A gear motor drives a removable pump head through a loose sliding disc. This part sits on the motor shaft and turns the disc. Distances are from the motor's face.

- Motor shaft: 12 mm across, 32 mm long, with a flat 5 mm from the axis along its last 25 mm.
- Disc: 22 mm across, 4.76 mm thick, its rear face at 34 mm. Two opposite slots, 5.08 mm wide, start 4.8 mm from its axis, with 1.6 mm corner radii, and run out to the rim. It must float 0.7 mm along them.
- A fixed plate starts at 39.76 mm. The hole round this part is 26 mm wide.
- Torque 1.5 N m, both ways, up to 600 rpm.
- It must come off the shaft for service. 2,000 a year.

The disc slides on this part under load, so I take C45 steel, turned from bar and then milled across the end.

At 22 mm across it runs with 2 mm to spare in its hole. A 12 mm bore, 16 mm deep, leaves a 5 mm wall, just enough thread for an M5 set screw onto the shaft's flat; a 6 mm screw then ends flush with the outside.

Two dogs, 5 mm wide and 5 mm high, drive the disc. They stand 13.6 mm apart, which clears the rounded slot ends and gives the float. Each carries about 1,500 / 17.8 = 84 N. Halfway up, that bends its root to only 12 MPa, so the dogs' size follows the slots and not strength. The whole part is 23 mm long and ends 0.76 mm before the plate.

The model, in build123d:

```python
"""Coupling. Origin: on the shaft's axis, at the end towards the motor, 16 mm from the motor's face; z towards the disc."""

from build123d import *

UP, DOWN = (Align.CENTER, Align.CENTER, Align.MIN), (Align.CENTER, Align.CENTER, Align.MAX)
CUT = Mode.SUBTRACT
MOTOR_SHAFT = 12
COUPLING_D, COUPLING_L, COUPLING_BORE_L, DOG_W, DOG_H, DOG_GAP = 22, 23, 16, 5, 5, 13.6

with BuildPart() as coupling:
    Cylinder(COUPLING_D / 2, COUPLING_L, align=UP)
    chamfer(coupling.edges().filter_by(GeomType.CIRCLE), 0.4)
    Cylinder(MOTOR_SHAFT / 2, COUPLING_BORE_L, align=UP, mode=CUT)
    with Locations((0, 0, COUPLING_L)):
        Box(COUPLING_D, DOG_GAP, DOG_H, align=DOWN, mode=CUT)  # two dogs are left standing
        with GridLocations(COUPLING_D + DOG_W, 0, 2, 1):
            Box(COUPLING_D, COUPLING_D, DOG_H, align=DOWN, mode=CUT)
    with Locations(Plane((0, 0, COUPLING_BORE_L / 2), z_dir=(0, 1, 0))):  # M5 set screw
        Cylinder(2.5, COUPLING_D, align=UP, mode=CUT)

result = coupling.part
```
